Two battery packs lie side by side, strapped to a drone's deck. If the straps slip, something at each end must keep the packs from sliding. Positions are from the deck's centre: x across, y toward this end, z up from the deck.

- The packs together span x=±65.5. Their flat end faces stand at y=105, from z=1 upward.
- The deck ends at y=113, where a cover begins.
- M3 screws go down through the deck at y=109, x=48, 12 and -48. The first two also hold a socket plate below.
- Push from both packs in a knock of about 2 g: 105 N along y.
- Used under a canopy, in damp air; 400 a year.

A plain bar does this, so it is sawn from 6 x 8 mm flat 6061 and drilled in a jig; no bend or tool is needed.

It is 108 mm long and stands 8 mm high, so it overlaps the packs' ends by 7 mm. Centred on the screws at y=109, its inner face is at 106 mm. That leaves the packs 1 mm to drop in, and the outer face stays 1 mm inside the deck's end.

The longest span is 60 mm, between the screws at 12 and -48. Even with all the push in its middle, 105 N × 60 mm / 4 = 1,575 N mm, and over 48 mm³ that is 33 MPa. The holes are 3.4 mm. Two of the three screws also hold the socket plate, so only the third is the stop's own.

The part in FreeCAD (millimetres):

```python
"""Battery stop. Its origin is under the bar's middle, on the line of the screws: x=0, y=109, z=0 from the deck's centre."""

import FreeCAD as App
import Part
from FreeCAD import Vector

CLEARANCE = {1.6: 1.8, 2: 2.4, 2.5: 2.9, 3: 3.4, 4: 4.5}            # ISO 273 medium
STOP_BAR, STOP_SCREW_X = (108, 6, 8), -48   # across each end of the packs
INLET_X = 30
INLET_SCREW = 18

STOP_SCREWS = [INLET_X + INLET_SCREW, INLET_X - INLET_SCREW, STOP_SCREW_X]

length, width, height = STOP_BAR
bar = Part.makeBox(length, width, height, Vector(-length / 2, -width / 2, 0))
holes = [Part.makeCylinder(CLEARANCE[3] / 2, height, Vector(x, 0, 0)) for x in STOP_SCREWS]

result = bar.cut(holes)
Part.show(result)
```
